Fitters must be able to swap a servo motor's encoder without taking off its rear cover. Please design that cover.

Datum is the rear face of the end shield it closes, on the axis, seen from the front. The shield is 135 across flats with stepped-in corners. It has a 128 bore 8 deep, four M5 threads on a 142 circle from 30°, and a 4 mm dowel at radius 68.5, 23°. The encoder is 50 across and ends 6 mm behind the datum. Its plug, 14 wide, reaches 29 from the axis at the top; two ears of its torque support, left and right, reach 34, and the support's bar, 6 wide, reaches 31.5 at top and bottom. All of it must come out backward.

A flat lid, 80 across and 3.42 thick, closes the way out and lies flush, with four M4 countersunk screws on a 68 circle at 45° and a 1.5 mm O-ring under it. You may go 15 mm back. IP64; 2,000 a year.

The encoder is round but its plug, ears and bar stick out up, down, left and right. A square opening stood on its corner suits that: 55 across flats passes the 50 mm body, and the corners, rounded to 8.5, reach 35.4. The lid's screws then fall beside the flats, where there is metal for them.

The cover is 12 thick, gravity die cast in A356, turned on both sides, milled and painted. An 82 mm boss inside gives the lid's threads their depth, and a ring-shaped pocket round it leaves 8 mm of wall. The lid sits in an 80.6 recess, 3.42 deep. Its O-ring groove follows the opening and is 1.15 deep, which squeezes the 1.5 mm cord by 23 per cent.

The spigot carries a second O-ring. That holds the cover tight, so a notch 1.5 deep at the seam takes a screwdriver. The M5 heads sink below the outer face.

The part in FreeCAD (millimetres):

```python
"""Rear cover. z is 0 at the motor's mounting face and negative toward the rear, so the shield's rear face, the brief's datum, is at z = -395; y is up."""

import math

import FreeCAD as App
import Part
from FreeCAD import Vector

CAST_DRAFT = 2
DIE_DRAFT = 1.2
LEAD_IN = 0.5
METRIC = {3: (0.5, 2.5, 3.4, 5.5, 2.5), 4: (0.7, 3.3, 4.5, 7, 3), 5: (0.8, 4.2, 5.5, 8.5, 4), 6: (1, 5, 6.6, 10, 5), 8: (1.25, 6.8, 9, 13, 6)}
BODY, FLAT, RECESS_FLOOR, EDGE_CHAMFER = 135, 86, 54, 2.5
SHIELD_REAR = -395
COVER_REAR = -407
TIE_PCD = 142
COVER_SCREW_ANGLE = 30
TIE_BORE = 9.5
TIE_BORE_DEPTH = 5.5
DOWEL_D = 4
DOWEL_DEPTH = 6
DOWEL_PCD = 137
DOWEL_ANGLE = 23
DOWEL_PLAY = 0.1
SPIGOT_D = 127.95
SPIGOT_LENGTH = 7.5
RING_GROOVE_D, RING_GROOVE_WIDTH, RING_GROOVE_AT = 124.8, 2.65, 2.5
LID_THICK = 3.42
LID_SEAT_D = 80.6
LID_SCREW_PCD = 68
COVER_OPENING, OPENING_R = 55, 8.5  # a square between the lid's screws; its corners pass the encoder's plug and the support's ears
COVER_BOSS_D, COVER_FLOOR, COVER_POCKET_D, COVER_EDGE = 82, -399, 113, 0.8
PRY_AT, PRY_WIDTH, PRY_DEPTH, PRY_REACH = -27, 9.525, 1.5, 6  # a notch under the cover's seam, for a screwdriver
LID_GROOVE_AT = 2.4
LID_GROOVE_WIDTH = 2
LID_GROOVE_DEPTH = 1.15
LID_TAP_DEPTH = 8
Z_AXIS = Vector(0, 0, 1)


def polar(radius, angle):
    return radius * math.cos(math.radians(angle)), radius * math.sin(math.radians(angle))


def bolt_circle(pcd, angle, count=4):
    return [polar(pcd / 2, angle + k * 360 / count) for k in range(count)]


COVER_SCREWS = bolt_circle(TIE_PCD, COVER_SCREW_ANGLE)
LID_SCREWS = bolt_circle(LID_SCREW_PCD, 45)
DOWEL = polar(DOWEL_PCD / 2, DOWEL_ANGLE)
LID_FLOOR = COVER_REAR + LID_THICK


def half_section(corners):
    """A closed outline of (diameter, z) corners, to be revolved about z."""
    points = [Vector(d / 2, 0, z) for d, z in corners]
    return Part.Face(Part.makePolygon(points + points[:1]))


def drill_depth(size, depth):
    """How deep the tap drill's full diameter goes under a thread of that depth."""
    return round(depth + 2 * METRIC[size][0], 1)


def bores(radius, depth, places):
    """Plain cylinders that go in against each place's z."""
    return [Part.makeCylinder(radius, depth, p.Base, p.Rotation.multVec(Vector(0, 0, -1))) for p in places]


def tapped_holes(size, depth, places):
    """Blind threads that go in against each place's z, with their tap drill's run-out."""
    return bores(size / 2, depth, places) + bores(METRIC[size][1] / 2, drill_depth(size, depth), places)


def on_face(points, z, way=1):
    """Places on the face at z that looks toward +z (way 1) or -z (way -1)."""
    turn = App.Rotation(Vector(1, 0, 0), 0 if way > 0 else 180)
    return [App.Placement(Vector(x, y, z), turn) for x, y in points]


def body_outline(z, inset):
    """The square section with its four stepped corner recesses."""
    side, flat = BODY / 2 - inset, FLAT / 2 - inset
    slip = inset * math.tan(math.radians(22.5))  # how far the 45 degree corners move along the sides
    side_end = FLAT / 2 - EDGE_CHAMFER - slip
    flat_end = BODY / 2 - EDGE_CHAMFER - slip
    recess = RECESS_FLOOR - slip
    corner = [(side, side_end), (flat_end, flat), (recess, flat), (flat, recess), (flat, flat_end), (side_end, side)]
    points = []
    for _ in range(4):
        points += [Vector(x, y, z) for x, y in corner]
        corner = [(-y, x) for x, y in corner]
    return Part.makePolygon(points + points[:1])


def spigot_corners(face, way):
    """A spigot with its O-ring groove, from the shoulder at face to the end of its lead-in."""
    groove = RING_GROOVE_AT + RING_GROOVE_WIDTH
    return [(d, face + way * s) for d, s in [(SPIGOT_D, 0), (SPIGOT_D, RING_GROOVE_AT), (RING_GROOVE_D, RING_GROOVE_AT), (RING_GROOVE_D, groove), (SPIGOT_D, groove),
                                             (SPIGOT_D, SPIGOT_LENGTH - LEAD_IN), (SPIGOT_D - 2 * LEAD_IN, SPIGOT_LENGTH)]]


def cast_pocket(inside, outside, floor, way, depth):
    """A ring-shaped pocket with draft and a rounded floor; its diameters hold at the floor."""
    lean = 2 * depth * math.tan(math.radians(CAST_DRAFT))
    section = half_section([(inside, floor), (outside, floor), (outside + lean, floor + way * depth), (inside - lean, floor + way * depth)])
    pocket = section.revolve(Vector(0, 0, 0), Z_AXIS, 360)
    return pocket.makeFillet(3, [e for e in pocket.Edges if abs(e.CenterOfMass.z - floor) < 0.01])


def cover_pocket():
    return cast_pocket(COVER_BOSS_D, COVER_POCKET_D, COVER_FLOOR, 1, 20)


def opening(height, grow=0):
    """The encoder's way through the cover; grown, it is the run of the lid's O-ring."""
    size = COVER_OPENING + 2 * grow
    block = Part.makeBox(size, size, height, Vector(-size / 2, -size / 2, LID_FLOOR))
    block = block.makeFillet(OPENING_R + grow, [e for e in block.Edges if abs(e.Curve.Direction.z) > 0.5])
    return block.rotated(Vector(0, 0, 0), Z_AXIS, 45)


def pry_notch():
    left, right = PRY_AT - PRY_WIDTH / 2, PRY_AT + PRY_WIDTH / 2
    end = -BODY / 2 + PRY_REACH
    shoulder, outside = end - PRY_WIDTH / 2, -BODY / 2 - PRY_REACH
    z = SHIELD_REAR
    tip = Part.Arc(Vector(right, shoulder, z), Vector(PRY_AT, end, z), Vector(left, shoulder, z)).toShape()
    sides = Part.makePolygon([Vector(left, shoulder, z), Vector(left, outside, z), Vector(right, outside, z), Vector(right, shoulder, z)])
    return Part.Face(Part.Wire([tip] + sides.Edges)).extrude(Vector(0, 0, -PRY_DEPTH))


spigot_end = SHIELD_REAR + SPIGOT_LENGTH
thickness = SHIELD_REAR - COVER_REAR
draft = math.tan(math.radians(DIE_DRAFT))
cover = Part.makeLoft([
    body_outline(SHIELD_REAR, 0),
    body_outline(COVER_REAR + COVER_EDGE, (thickness - COVER_EDGE) * draft),
    body_outline(COVER_REAR, thickness * draft + COVER_EDGE),
], True, True)
cover = cover.cut(pry_notch())

spigot = half_section([(0, SHIELD_REAR), *spigot_corners(SHIELD_REAR, 1), (0, spigot_end)])
cover = cover.fuse(spigot.revolve(Vector(0, 0, 0), Z_AXIS, 360)).removeSplitter()
cover = cover.cut(cover_pocket())
cover = cover.cut(Part.makeCylinder(LID_SEAT_D / 2, LID_THICK, Vector(0, 0, COVER_REAR)))
cover = cover.cut(opening(spigot_end - LID_FLOOR))

screw_places = on_face(COVER_SCREWS, COVER_REAR, -1)
cover = cover.cut(bores(METRIC[5][2] / 2, spigot_end - COVER_REAR, screw_places) + bores(TIE_BORE / 2, TIE_BORE_DEPTH, screw_places))

groove = opening(LID_GROOVE_DEPTH, LID_GROOVE_AT + LID_GROOVE_WIDTH / 2)
groove = groove.cut(opening(LID_GROOVE_DEPTH, LID_GROOVE_AT - LID_GROOVE_WIDTH / 2))
cover = cover.cut(groove)

cover = cover.cut(tapped_holes(4, LID_TAP_DEPTH, on_face(LID_SCREWS, LID_FLOOR, -1)))
cover = cover.cut(bores((DOWEL_D + DOWEL_PLAY) / 2, DOWEL_DEPTH, on_face([DOWEL], SHIELD_REAR)))

result = cover.removeSplitter()
Part.show(result)
```
